Visitors see the back of an exhibit's motor unit, where a bare profile and screw heads would show. A cover is wanted for that side.

Lengths run from the profile's front end, heights from its lower edge.
- Profile side: 159 mm long and 25 mm high, flat, with one slot along it at height 12.5 that takes M4 slot nuts.
- A holder's base and its screw heads stand on top of the profile up to height 33.6. They should be hidden from the side.
- A rear housing begins at 155. Its mouth leaves 25 mm beside the profile, but a cross wall closes it at 159.
- No load but handling; nothing may stand proud that catches a sleeve.
- Dry indoor air, dark colour, 5 a year.

A flat plate that carries nothing is quickest as a filament print in PETG, laid on its inner face. The visible edges and the screws' countersinks then face up and need no support.

It is 156 mm long. It starts flush with the profile and ends 1 mm inside the housing's mouth, so no gap shows, with 3 mm left to the cross wall. At 38 mm high it stands 4.4 mm above the screw heads that it has to hide.

The thickness of 4.4 mm comes from the M4 countersunk screws. Their heads take about 2.5 mm and lie 0.2 mm under the face, which leaves some 2 mm of straight hole beneath. Two screws, 125 mm apart at the slot's height, hold the plate flat. Corners are rounded to 3 mm and the outer edge is chamfered 0.6 mm, so nothing catches.

CAD program (FreeCAD, mm):

```python
"""Far cover. Lies on its inner face. The profile's front end is x = 113, and its rear lies toward -x; y is the height from its lower edge."""

import FreeCAD as App
import Part
from FreeCAD import Vector

CELL = 25
CARRIER_FROM = -113
COVER_T = 4.4
COVER_R = 3
COVER_EDGE = 0.6
COVER_SCREWS = (-89, 36)
COVER_TO = 43
FAR_COVER_H = 38
SUNK_HEADS = {3: (6.72, 1.86, 2), 4: (8.96, 2.48, 2.5), 6: (13.44, 3.72, 4)}  # ISO 10642
CLEAR = {1.6: 1.8, 3: 3.4, 4: 4.5, 5: 5.5, 6: 6.6}
SINK = 0.2  # countersunk heads lie this far under the face


def sunk_hole(d, depth, sink=SINK):
    """Clearance hole down from z = 0, countersunk for ISO 10642."""
    rim = SUNK_HEADS[d][0] / 2 + sink
    r = CLEAR[d] / 2
    points = [(0, 0), (0, -depth), (r, -depth), (r, r - rim), (rim, 0), (0, 0)]
    profile = Part.Face(Part.makePolygon([Vector(x, 0, z) for x, z in points]))
    return profile.revolve(Vector(0, 0, 0), Vector(0, 0, 1), 360)


cover = Part.makeBox(COVER_TO - CARRIER_FROM, FAR_COVER_H, COVER_T, Vector(-COVER_TO, 0, 0))
corners = [e for e in cover.Edges if abs(e.CenterOfMass.z - COVER_T / 2) < 0.01]
cover = cover.makeFillet(COVER_R, corners)
top_edges = [e for e in cover.Edges if e.CenterOfMass.z > COVER_T - 0.01]
cover = cover.makeChamfer(COVER_EDGE, top_edges)
for x in COVER_SCREWS:
    cover = cover.cut(sunk_hole(4, COVER_T).translated(Vector(-x, CELL / 2, COVER_T)))

result = cover
Part.show(result)
```
